A band clamp closes with a hand lever, and this fitting joins the lever's pivot to the band. We need 50,000 a year. Positions are from the pivot axis.

1. The band is 16 mm wide and 0.4 mm thick, and its outer face has a radius of 250.4 mm. It takes 4 mm rivets directly below the pivot and 36 mm in front. Their 8 mm heads lie on the outside, and their tails must end flush on the bag's side.
2. The pivot is a 3 mm pin, 10.5 mm above the band.
3. The lever is 16 mm wide inside, and its web passes 10 mm from the axis.
4. The closed lever must come to rest 42 mm behind the pivot, 2 mm above the band.
5. Spring coils rub along the sides in front of the pivot, so edges there must be smooth.
6. The lever pulls forward on the pin with up to 310 N.

The pull acts well above the band, so bending decides the section. A plate 15 mm wide and 2 mm thick has a section modulus of 10 mm³. With the pin 9.5 mm above the plate's middle, 310 N gives 295 MPa, and about 320 at the gussets. S355 takes that; soft steel would bend.

The stamped plate is curved to the band and runs 44 mm forward, past the front rivet, and 42 mm back as a tongue on which the lever stops. Two ears, 15.4 mm across, leave 0.3 mm a side inside the lever. Their 6 mm radius keeps them well clear of its web. Between them is a flat of 8.2 mm, just enough for the rivet head.

The ears' folds run out in low gussets, so the plate keeps its width beside them. The 3.2 mm pivot holes are pierced after folding, to keep them in line. Countersinks underneath take the rivet tails, and tumbling smooths the edges.

The model, in CadQuery:

```python
"""Base. The origin is on the band's outer face, 10.5 mm directly below the pivot axis; x runs forward, y down toward the drum inside the band."""

from math import degrees, radians, tan
import cadquery as cq

DRUM_D = 500
SHEET = 2
BEND_R, CORNER = 0.8, 0.5  # times the thickness
FOLD = 1 + BEND_R
RUN_OUT_R, GUSSET_H, GUSSET_L = 6, 3.2, 7.5  # the ears' folds run out into the plate, which keeps its full width
BASE_W, BASE_FRONT, BASE_RIVET, TONGUE = 15, 44, 36, 42
EARS_W, EAR_R, PIVOT_H = 15.4, 6, 10.5
BAND_T = 0.4
HOOP_R, SEAT_R = (DRUM_D + BAND_T) / 2, DRUM_D / 2 + BAND_T
RACK_L = 53  # the length of another part of the clamp; here it only makes trough() reach past the base's ends
LARGE_HOLE = 4.2
PIVOT_HOLE = 3.2
DIMPLE_H, DIMPLE_ANGLE = 0.45, 120  # the flared tails draw the band into countersinks and lie flush on the bag's side
DIMPLE_FLARE = DIMPLE_H * tan(radians(DIMPLE_ANGLE / 2))
BASE_HOLES = [(BASE_RIVET, LARGE_HOLE), (0, LARGE_HOLE)]


def on_drum(x):
    """The underside of the base, x along the band, y toward the drum."""
    return cq.Location((0, SEAT_R, 0), (0, 0, 1), degrees(x / HOOP_R)) * cq.Location((0, -SEAT_R, 0))


def rivet_hole(hole):
    """A rivet hole and the cone round it, sunk into a face at y = 0."""
    return (
        cq.Workplane("XY")
        .moveTo(0, -2 * SHEET)
        .lineTo(hole / 2, -2 * SHEET)
        .lineTo(hole / 2, -DIMPLE_H)
        .lineTo(hole / 2 + 1.5 * DIMPLE_FLARE, DIMPLE_H / 2)
        .lineTo(0, DIMPLE_H / 2)
        .close()
        .revolve(360, (0, 0, 0), (0, 1, 0))
    )


def trough(width, start, end, inset=0):
    """What fills a channel that is curved to the drum, out to its back or, inset, to its inside. Beyond start and end the walls open."""
    reach, run_out = 2 * RACK_L + inset, RUN_OUT_R + inset
    sides = (
        cq.Workplane("XZ")
        .pushPoints([((start + end) / 2, side * 1.5 * width) for side in (1, -1)])
        .box(end - start + 2 * run_out, 2 * (width + inset), 5 * PIVOT_H)
        .edges("|Y")
        .fillet(run_out)
    )
    drum = cq.Workplane("XY").cylinder(reach, SEAT_R + inset).translate((0, SEAT_R, 0))
    form = cq.Workplane("XY").box(1.2 * reach, 4 * PIVOT_H, 2 * width + inset).cut(sides).cut(drum)
    floor = form.faces("%CYLINDER").sort(lambda f: f.Area())[-1]
    return (
        floor.edges()
        .filter(lambda e: 0.1 < abs(e.Center().z) < width - 0.1)
        .fillet(FOLD * SHEET - inset)
    )


def pressing(width, start, end, wall, plan, holes):
    """The pressed plate: a channel from start to end, trimmed to its side view and its plan, with countersunk holes."""
    piece = (
        trough(width, start, end)
        .cut(trough(width, start, end, SHEET))
        .intersect(wall)
        .intersect(plan)
    )
    for x, hole in holes:
        piece = piece.cut(rivet_hole(hole).val().moved(on_drum(x)))
    return piece


def base_wall():
    """Side view of the base: an ear, and the gussets in which its fold runs out."""
    foot, toe = (EAR_R, -GUSSET_H), (EAR_R + GUSSET_L, -SHEET)
    return (
        cq.Workplane("XY", origin=(0, 0, -EARS_W))
        .moveTo(-EAR_R, -PIVOT_H)
        .threePointArc((0, -PIVOT_H - EAR_R), (EAR_R, -PIVOT_H))
        .lineTo(*foot)
        .lineTo(*toe)
        .lineTo(2 * TONGUE, -SHEET)
        .lineTo(2 * TONGUE, PIVOT_H)
        .lineTo(-2 * TONGUE, PIVOT_H)
        .lineTo(-2 * TONGUE, -SHEET)
        .lineTo(-toe[0], toe[1])
        .lineTo(-foot[0], foot[1])
        .close()
        .extrude(2 * EARS_W)
        .edges("|Z")
        .filter(lambda e: abs(e.Center().y + GUSSET_H) < 0.01)
        .fillet(CORNER * SHEET)
    )


def base_plan():
    return (
        cq.Workplane("XY")
        .box(BASE_FRONT + TONGUE, 4 * EARS_W, BASE_W)
        .edges("|Y")
        .fillet(end_radius(BASE_W))
        .translate(((BASE_FRONT - TONGUE) / 2, 0, 0))
        .union(cq.Workplane("XY").box(2 * EAR_R + SHEET, 4 * EARS_W, EARS_W + SHEET))
    )


def end_radius(width):
    return width / 2 - 0.25


pivot = cq.Workplane("XY").cylinder(2 * EARS_W, PIVOT_HOLE / 2).translate((0, -PIVOT_H, 0))
base = pressing(EARS_W, -EAR_R, EAR_R, base_wall(), base_plan(), BASE_HOLES).cut(pivot)

result = base
```
